- Carries a planetary reducer with its servo above a flat seat, and lets the pinion below be set against a rack.
- Datum: pinion axis. Reducer: 80 mm pilot, 10 mm long; four M6 threads, 14 mm deep, on a 100 mm circle at 45° to the rack.
- Seat: an 88 mm hole for the pinion, and four M8 threads 152 mm apart along the rack and 60 mm apart across it. Their screws have 16 mm washers.
- The pinion must move at least 2.5 mm toward the rack and away from it. A jack screw pushes from the side away from the rack, 7 mm above the seat; its block begins 63 mm from the axis.
- Peak tooth forces: 3.2 kN along the rack, 1.25 kN away from it and 1.15 kN up or down, 32 mm from the axis and 48 mm below the reducer's face.
- Room along the rack: 89 mm to either side of the axis.
- 360 a year.

Tooth forces add up to 3.5 kN along the seat, and after setting, friction must hold them. They also turn the plate with 3.2 kN x 32 mm = 102 N m, which takes another 1.25 kN at the screws, 82 mm from the axis: at most 4.8 kN in all. Four M8 screws at about 15 kN each, less the 1.15 kN that can lift the plate, hold 8.8 kN with a friction of 0.15. So plain slots will do: 9 mm wide and 15 mm long, they give 3.5 mm each way. The washers keep the screws' heads from sinking into the slots' edges.

The plate is 6061-T6, sawn from flat bar and faced on both sides, because its two faces set the pinion square to the rack. At 12 mm it takes the whole 10 mm pilot and gives the jack screw an edge to push on. It measures 176 x 110 mm, which leaves 8 mm to the jack's block at mid-setting.

The reducer's screws come from below, where the plate lies on its seat. Their heads sink into 7 mm counterbores and end 1 mm under the surface, with 5 mm of metal left to clamp. A 0.5 mm chamfer leads the pilot into its 80 mm bore.

CAD program (CadQuery, mm):

```python
"""Reducer plate."""

import math
import cadquery as cq

REDUCER_PILOT = 80
REDUCER_PCD = 100
DRIVE_PLATE = (176, 110, 12)
DRIVE_PLATE_SCREWS = (152, 60)
DRIVE_SLOT = 15
LEAD_IN = 0.5
CLEARANCE = {4: 4.5, 4.2: 4.5, 5: 5.5, 6: 6.6, 8: 9, 10: 11}
COUNTERBORE = {4: 8, 5: 10, 6: 11, 8: 15, 10: 18}
BOTH = (1, -1)


def square(pcd):
    """Four holes at 45 degrees on a bolt circle."""
    return [(a * pcd / math.sqrt(8), b * pcd / math.sqrt(8)) for a in BOTH for b in BOTH]


long, wide, t = DRIVE_PLATE
plate = (
    cq.Workplane("XY")
    .box(long, wide, t, centered=(True, True, False))
    .faces(">Z")
    .workplane()
    .cskHole(REDUCER_PILOT, REDUCER_PILOT + 2 * LEAD_IN, 90)
    .faces("<Z")
    .workplane()
    .pushPoints(square(REDUCER_PCD))
    .cboreHole(CLEARANCE[6], COUNTERBORE[6], t - 5)
    .faces("<Z")
    .workplane()
    .rarray(*DRIVE_PLATE_SCREWS, 2, 2)
    .slot2D(DRIVE_SLOT, CLEARANCE[8], 90)
    .cutThruAll()
)

result = plate
```
